- One side of a flywheel drive in a floor toy. Keeps fluff out and carries three shafts.
- Datum: drive axle at the joint plane, z outward; (x, y) in mm.
- Drive axle 2.0 at (0, 0), turning; collar 3.6 across ends at z 8.7; wheel hub starts at z 15.2.
- Pin 1.5 at (−5.6, 10.6), held fast, ends at z 11.5; its gear ends at z 8.1.
- Flywheel shaft 1.5 at (−13, 1.2), 7,070 rpm, ends at z 11.5; pinion ends at z 0.6.
- Radii that turn: 10, 10.3, 9.5.
- Other half: sockets 1.7 × 4 at (−17.9, 12.8) and (−7.9, −9.4); bosses for 2.3 × 8 screws at (8.5, 11.3) and (−21, −8.3).
- Chassis posts end at y −1.5 under x −26.9 and 13.8, z 0; 2.3 screws from above.
- The axle's bearing takes 14 N from the body, at z 13.7, and 22 N from the gear.
- 300,000 a year.

Three shafts must keep their distances, so the bearings are moulded into one piece. HIPS shrinks little and evenly, and is cheap.

The wall is a belt drawn round the three turning circles, 0.4 mm clear of them and 0.9 mm thick. It draws along the shafts, with an end wall of 1 mm.

The body presses close to the wheel, so a tube 4.8 mm across carries the axle's bearing out to z 15. Only its last 2.8 mm bears, in a 2.15 mm bore: (14 + 22) / (2 × 2.8) = 6.4 MPa at most. The flywheel's shaft also runs only in the far end of its hole, bored 1.65 mm, so the two bearings of that shaft stand well apart. The pin's hole is 1.485 mm and grips it. Both holes have blind ends that keep dirt out.

Thrust faces leave 0.2 mm of float. Two 1.6 mm pins locate the halves, ears 1.8 mm thick take the screws, and half tabs rest on the chassis posts.

CAD program (CadQuery, mm):

```python
"""Gear case cover."""

import math
import cadquery as cq

DRAFT = 1.5
BORE_DRAFT = 0.6
GAP = 0.1  # round a piece that lies in another
PIN_TIGHT = 0.015  # interference of the compound gear's pin in the case
CLEAR_D = 2.5
BOSS_D = 4.6
WELL_D = 4.8
DOWEL_L = 3
AXLE_D, SHAFT_D, RUNNING = 2, 1.5, 0.15
SHAFT_L = 23
SLOW, FAST = (0.6, 32, 0.3, 10, 3.15), (0.5, 40, 0.35, 10.3, 2.65)
PINION_TEETH = 8
CENTRES = SLOW[0] * (SLOW[1] + PINION_TEETH) / 2  # of both stages
SLOW_FACE, FAST_FACE = 7, 2.5  # at the tyres' full grip under a 50 N lean, 31 N bends a slow tooth to 23 MPa
FLYWHEEL_AT = cq.Vector(-13, 1.2)
DISC_D = 19
DISC_T = 5
DISC_SEAT, GEAR_SEAT = (2, 2.8, 0.6), (2.3, 3.6, 0.7)
DISC_Z, PINION_L, AXLE_GEAR_Z, HUB_D = -8.5, 3.5, 1, 4.6
FLOAT, PLANE_GAP = 0.2, 0.9  # end float each way, and the gap between the two wheels
CASE_GAP, CASE_RIM, CASE_Z, CASE_WALL = 0.4, 0.9, 9.2, 1
CASE_PIN_D, CASE_POST_D, EAR_T = 1.6, 3.4, 1.8
CASE_PINS_AT = ((12.5, 170), (12.3, 230))  # reach and angle from the compound gear, and from the axle
CASE_SCREWS_AT = ((14.2, 53), (12.4, 230))  # from the axle, and from the flywheel
TUBE_D, TUBE_Z, BEARING_L = 4.8, 15, 2.8
TABS, TAB_Y, TAB_T, TAB_W = (-26.9, 13.8), -1.5, 1.3, 3


def rod(at, way, d, length, draft=0):
    """A pin, boss or bore from a point; it widens along its way by draft."""
    wide = d + 2 * length * math.tan(math.radians(draft))
    if draft:
        return cq.Solid.makeCone(d / 2, wide / 2, length, at, way)
    return cq.Solid.makeCylinder(d / 2, length, at, way)


def apex(a, b, reach):
    """The point at that reach from a and from b, on the right of the way from a to b."""
    way = (b - a).normalized()
    return (a + b) * 0.5 + cq.Vector(way.y, -way.x) * math.sqrt(reach**2 - (b - a).Length ** 2 / 4)


def around(centre, reach, angle):
    angle = math.radians(angle)
    return centre + cq.Vector(reach * math.cos(angle), reach * math.sin(angle))


def bearing(a, b):
    return math.degrees(math.atan2((b - a).y, (b - a).x))


AXLE_AT = cq.Vector(0, 0)
COMPOUND_AT = apex(AXLE_AT, FLYWHEEL_AT, CENTRES)
SHAFTS, SWEPT = [AXLE_AT, COMPOUND_AT, FLYWHEEL_AT], [SLOW[3], FAST[3], DISC_D / 2]  # and the radius that turns on each
CASE_PINS = [around(at, *place) for at, place in zip((COMPOUND_AT, AXLE_AT), CASE_PINS_AT)]
CASE_SCREWS = [around(at, *place) for at, place in zip((AXLE_AT, FLYWHEEL_AT), CASE_SCREWS_AT)]
PINION_Z, COMPOUND_Z = DISC_Z + DISC_T + DISC_SEAT[2], AXLE_GEAR_Z - PLANE_GAP - FAST_FACE
COMPOUND_L = FAST_FACE + PLANE_GAP + SLOW_FACE + GAP


def case_outline(grow, z):
    """A belt round the two wheels and the flywheel, so far clear of them."""
    circles = list(zip(SHAFTS, SWEPT))
    angles = []
    for (a, ra), (b, rb) in zip(circles, [*circles[1:], circles[0]]):
        angles.append(bearing(a, b) - math.degrees(math.acos((ra - rb) / (b - a).Length)))
    belt = cq.Workplane("XY", origin=(0, 0, z))
    for i, (at, r) in enumerate(circles):
        start, turn = angles[i - 1], (angles[i] - angles[i - 1]) % 360
        first = around(at, r + grow, start)
        belt = belt.lineTo(first.x, first.y) if i else belt.moveTo(first.x, first.y)
        belt = belt.threePointArc(around(at, r + grow, start + turn / 2), around(at, r + grow, start + turn))
    return belt.close().val()


def case_block(grow, depth):
    """That outline, drawn from the parting."""
    taper = depth * math.tan(math.radians(BORE_DRAFT))
    block = cq.Solid.makeLoft([case_outline(grow + taper, 0), case_outline(grow, depth)], True)
    return cq.Workplane(obj=block)


def head_rooms(wall=0):
    """Hollows in the cover's side for the heads of the case's screws, or the wall round them."""
    z = EAR_T * (1 - wall / CASE_RIM)
    return [rod(at + cq.Vector(0, 0, z), out, WELL_D + 2 * wall, CASE_Z + 2, BORE_DRAFT) for at in CASE_SCREWS]


out, back, depth, end = (0, 0, 1), (0, 0, -1), CASE_Z + CASE_WALL, SHAFT_L / 2 + 2 * FLOAT
faces = (COMPOUND_Z + COMPOUND_L + FLOAT, PINION_Z + PINION_L + FLOAT)

hollow = case_block(CASE_GAP, CASE_Z)
for piece in [rod(at, out, CASE_POST_D, depth, BORE_DRAFT) for at in CASE_PINS] + head_rooms(CASE_RIM):
    hollow = hollow.cut(piece)

case = case_block(CASE_GAP + CASE_RIM, depth)
# Tabs for the two floor screws
for x in TABS:
    tab = cq.Workplane("XY").box(BOSS_D + 1, TAB_T, TAB_W)
    case = case.union(tab.translate((x - math.copysign(0.5, x), TAB_Y + TAB_T / 2, TAB_W / 2)))
# Posts for the pins, and ears for the screws, stand astride the wall
for at in CASE_PINS:
    case = case.union(rod(at, out, CASE_POST_D, depth - 0.5, -BORE_DRAFT))
for at in CASE_SCREWS:
    case = case.union(rod(at, out, BOSS_D, EAR_T, -BORE_DRAFT))
case = case.cut(hollow)

# Thrust bosses inside, blind ends outside. The gear's pin is tight in its bosses; the flywheel's shaft runs in the far end of its own
for at, face, d, reach in zip(SHAFTS[1:], faces, (SHAFT_D - PIN_TIGHT, SHAFT_D + RUNNING), (SHAFT_L / 2 + GAP, end)):
    seat = at + cq.Vector(0, 0, face)
    blind = at + cq.Vector(0, 0, CASE_Z + GAP)
    case = (
        case.union(rod(seat, out, SHAFT_D + 1.6, CASE_Z + 0.5 - face, BORE_DRAFT))
        .union(rod(blind, out, SHAFT_D + 2.5, reach + CASE_RIM - CASE_Z - GAP, -DRAFT))
        .cut(rod(seat, out, d, reach - face))
        .cut(rod(seat, out, d + 0.5, 0.3, -45))
    )

# The axle runs in the far end of a tube
collar = AXLE_GEAR_Z + SLOW_FACE + GEAR_SEAT[2] + FLOAT
relief = TUBE_Z - BEARING_L - 0.4
case = (
    case.union(rod((0, 0, TUBE_Z), back, TUBE_D, TUBE_Z - CASE_Z - GAP, BORE_DRAFT))
    .union(rod((0, 0, collar), out, HUB_D, CASE_Z + 0.5 - collar, DRAFT))
    .cut(rod(FLYWHEEL_AT + cq.Vector(0, 0, end - BEARING_L), back, SHAFT_D + RUNNING, end - BEARING_L, BORE_DRAFT))
    .cut(rod((0, 0, 0), out, AXLE_D + RUNNING, TUBE_Z + 1))
    .cut(rod((0, 0, relief), out, AXLE_D + 0.5, 0.4, -30))
    .cut(rod((0, 0, relief), back, AXLE_D + 0.5, relief, 1))
)
for x in TABS:
    case = case.cut(rod((x, TAB_Y - 1, 0), (0, 1, 0), CLEAR_D, TAB_T + 2))

r = CASE_PIN_D / 2
pin = (
    cq.Workplane("XZ")
    .polyline([(0, 0.5), (r, 0.5), (r, 0.3 - DOWEL_L), (r - 0.25, -DOWEL_L), (0, -DOWEL_L)])
    .close()
    .revolve(360, (0, 0), (0, 1))
)
for at in CASE_PINS:
    case = case.union(pin.translate(at))
for room in head_rooms() + [rod(at, out, CLEAR_D, EAR_T + 1) for at in CASE_SCREWS]:
    case = case.cut(room)

result = case
```
